- One of two blades of a drone propeller that turns clockwise seen from above; 277 mm pitch.
- It swings on a vertical steel bush, 10 mm across and 10 high, 32 mm from the shaft. Above and below it, 20 mm washers and a friction spring take 1.7 mm of that height.
- It must lie back 90° for transport.
- The next rotor's shaft is 815 mm away, with an equal propeller.
- In hover: 2,600 rpm and 33 N of lift from this blade. At most: 3,900 rpm and 75 N.
- The two blades of a pair must balance.
- Sun, dust and crop chemicals.
- 600 a year.

Balance asks for blades that repeat closely, and a twisted, tapering foil is slow to machine, so it is moulded in glass-filled nylon. The tip is at 381 mm, which leaves 53 mm to the next propeller. The chord grows to 60 mm at a third of the radius and falls to 14 at the tip. Edges stay 1 mm thick so that the mould fills.

At an estimated 64 g, the blade pulls 0.064 × 0.18 × 408² = 1.9 kN at full speed. The neck, 20 by 6.4 mm and oval, has about 106 mm², so 18 MPa. Lift adds bending, which the pull partly straightens out; a spin test must settle that.

The eye is 26 mm across with a 10.2 mm bore. Its raised seats are 8.3 mm thick, which is what the washers and spring leave. A small core from below thins the lump where eye meets neck.

The model, in build123d:

```python
"""Blade CW."""

import math
from build123d import *

PROP_PITCH = 277
PIVOT_R = 32
ROOT_R = 13
ROOT_RIM_T = 6
ROOT_SEAT_D = 19
ROOT_T = 8.3
ROOT_CORE_X, ROOT_CORE_D, ROOT_CORE_DEPTH = 9, 4, 3.5  # cored from below where eye and neck meet
EYE_D = 10.2
BLADE_STATIONS = [(32, 20, 6.4, 0, 0, 0), (42, 20, 6.4, 0, 0, 0), (54, 21, 6.3, 0, 0, 0.1), (72, 33, 5.6, -1, -1, 0.5), (96, 51, 4.5, -2, -4, 0.9), (128, 60, 4.4, -2, -6, 1), (175, 58, 4.2, 1, -5, 1),
                  (230, 51, 3.6, 4, -3, 1), (290, 41, 2.9, 7, -2, 1), (345, 29, 2.3, 10, -3, 1), (381, 14, 1.8, 12, -7, 1)]
BLADE_EDGE = 1
BLADE_CAMBER = 0.06


def turned(outside, bore=None, axis=Axis.Z):
    """A round body from its outside and its bore, both (diameter, station) and running the same way. A third number rounds that corner."""
    inside = bore or [(0, outside[0][1]), (0, outside[-1][1])]
    corners = [((d / 2, s) if axis == Axis.Z else (s, d / 2), radius) for d, s, *radius in [*outside, *reversed(inside)]]
    with BuildPart() as body:
        with BuildSketch(Plane.XZ) as profile:
            Polygon(*[at for at, _ in corners], align=None)
            for at, radius in corners:
                if radius:
                    fillet(profile.vertices().sort_by_distance(at)[0], *radius)
        revolve(axis=axis)
    return body.part


def blade_lines(row):
    """(y, height of the mean line, thickness) across a station, from the leading edge back."""
    radius, width, thickness, height, sweep, share = row
    slope = share * PROP_PITCH / (2 * math.pi * radius)
    lines = []
    for u in (0, 0.04, 0.12, 0.3, 0.5, 0.7, 0.88, 1):
        foil, oval = 2.6 * math.sqrt(u) * (1 - u), (4 * u * (1 - u)) ** 0.4
        across = width * (0.5 - u)
        lines.append((sweep + across, height + slope * across + share * BLADE_CAMBER * width * 4 * u * (1 - u), BLADE_EDGE + (thickness - BLADE_EDGE) * (share * foil + (1 - share) * oval)))
    return lines


def make_blade_ccw():
    """About its pivot, the span along x."""
    with BuildPart() as blade:
        for row in BLADE_STATIONS:
            upper, lower = ([(y, z + side * t / 2) for y, z, t in blade_lines(row)] for side in (1, -1))
            with BuildSketch(Plane.YZ.offset(row[0] - PIVOT_R)):
                with BuildLine():
                    Spline(*upper)
                    Line(upper[-1], lower[-1])
                    Spline(*reversed(lower))
                    Line(lower[0], upper[0])
                make_face()
        loft()
        for d, t in ((2 * ROOT_R, ROOT_RIM_T), (ROOT_SEAT_D, ROOT_T)):
            add(turned([(d - 0.6, -t / 2), (d, 0), (d - 0.6, t / 2)]))
        Hole(EYE_D / 2, ROOT_T)
        with Locations((ROOT_CORE_X, 0, -ROOT_T / 2)):
            add(turned([(ROOT_CORE_D, 0), (ROOT_CORE_D - 0.3, ROOT_CORE_DEPTH, 0.8)]), mode=Mode.SUBTRACT)
    return blade.part


with BuildPart() as blade:
    add(mirror(make_blade_ccw(), Plane.XZ, mode=Mode.PRIVATE))

result = blade.part
```
